- Job: carry the inner ring of magnets of a magnetic coupling on a vacuum pump's shaft, inside a closed can.
- All lengths run from the shaft's Ø28 shoulder toward the shaft's end.
- Shaft: Ø23.98, ending at 49 mm, with a key 8 × 7 × 40. A Ø34 washer and an M8 screw press the hub onto the shoulder from 50 mm; they reach to 66 mm.
- Magnets: twelve, 18.6 wide, 8 thick and 60 long, with flat backs and crowns of R43. They lie from 19 to 79 mm and are bonded.
- A thin stainless tube, Ø88 outside and Ø86.4 inside, covers them from 15 to 83 mm. It is welded on gas-tight at both ends.
- Can: Ø90 inside, floor at 87 mm.
- The magnets slip at 70 N m; speed is 2,900 rpm.
- Oil mist and traces of solvent, under vacuum.
- The magnets' field must close behind their backs.
- Quantity: 300 a year.

Two demands settle the material: it must carry the magnets' field and take a gas-tight weld to a stainless tube. Ferritic stainless 430 does both. The hub is turned, its keyway broached and its flats milled.

Twelve flats, 70 mm across, give each magnet its own seat. They set the pitch and take the torque: 70 N m at 35 mm is 167 N per magnet, or 0.15 MPa on the bond. The magnets' bed is 60.2 mm long, which leaves room for glue.

A cheek about 4 mm thick stands at either end. At Ø86.32 it fits the tube with 0.08 mm of play, close enough to weld.

The magnets reach 29 mm beyond the hub's clamping face. A Ø56 well in the front therefore takes washer and screw, and leaves 7 mm of steel behind the flats for the field.

The key presses on the hub with 70 / 0.012 = 5.8 kN, or 61 MPa on 32 × 3 mm. Hub, magnets and tube are balanced together.

CAD program (OpenSCAD, mm):

```openscad
// Magnet hub. The shaft's shoulder, from which the brief measures, lies at z = 5; +Z points toward the shaft's end.

$fn = 128;
eps = 0.01;

BREAK = 0.5;
SHOULDER_R = 2;  // in turned corners
KEY_W = 8;
KEYWAY = 3.3;
KEYWAY_R = 0.5;
// they stay in step through a start direct on line
POLES = 12;
MAGNET_L = 60;
MAGNET_AT = 24;
HUB_FLATS = 70;
STUB_D = 24;
STUB_AT = 5;
STUB_L = 50;
MAGNET_HUB_D = 42;
SCREW_WELL_D = 56;
GLUE_GAP = 0.2;
CHEEK = 4;
SHEATH_D = 88;
SHEATH_BORE = 86.4;
SHEATH_PLAY = 0.08;

// A clockwise quarter arc about (u, v), from the angle start.
function quarter(u, v, r, start, steps = 12) =
    [for (i = [0:steps]) let (a = start - 90 * i / steps) [u + r * cos(a), v + r * sin(a)]];

module chamfered_bore(d, z0, z1, edge) {
    r = d / 2;
    rotate_extrude()
        polygon([
            [0, z0 - eps], [r + edge, z0 - eps], [r + edge, z0], [r, z0 + edge],
            [r, z1 - edge], [r + edge, z1], [r + edge, z1 + eps], [0, z1 + eps]
        ]);
}

// A hub's bore with lead-ins and a DIN 6885 keyway on its +Y side.
module keyed_bore(d, z0, z1) {
    chamfered_bore(d, z0, z1, BREAK);
    translate([-KEY_W / 2, 0, z0 - eps])
        linear_extrude(z1 - z0 + 2 * eps)
            offset(r = KEYWAY_R) offset(delta = -KEYWAY_R)
                square([KEY_W, d / 2 + KEYWAY]);
}

MAGNET_END = MAGNET_AT + MAGNET_L;

cheek = (SHEATH_BORE - SHEATH_PLAY) / 2;
z0 = MAGNET_AT - CHEEK;
z1 = MAGNET_END + CHEEK;
seat = STUB_AT + STUB_L;
boss = MAGNET_HUB_D / 2;
well = SCREW_WELL_D / 2;

module blank() {
    rotate_extrude()
        polygon(concat(
            [[0, STUB_AT], [boss - BREAK, STUB_AT], [boss, STUB_AT + BREAK]],
            quarter(boss + SHOULDER_R, z0 - SHOULDER_R, SHOULDER_R, 180),
            [[cheek - BREAK, z0], [cheek, z0 + BREAK]],
            [[cheek, z1 - BREAK], [cheek - BREAK, z1]],
            [[well + BREAK, z1], [well, z1 - BREAK]],
            quarter(well - SHOULDER_R, seat + SHOULDER_R, SHOULDER_R, 0),
            [[0, seat]]
        ));
}

// The room for the magnets, around a flat for each pole.
module magnet_room() {
    translate([0, 0, MAGNET_AT])
        linear_extrude(MAGNET_L + GLUE_GAP)
            difference() {
                circle(d = SHEATH_D);
                rotate(180 / POLES)
                    circle(r = HUB_FLATS / 2 / cos(180 / POLES), $fn = POLES);
            }
}

difference() {
    blank();
    magnet_room();
    keyed_bore(STUB_D, STUB_AT, seat);
}
```
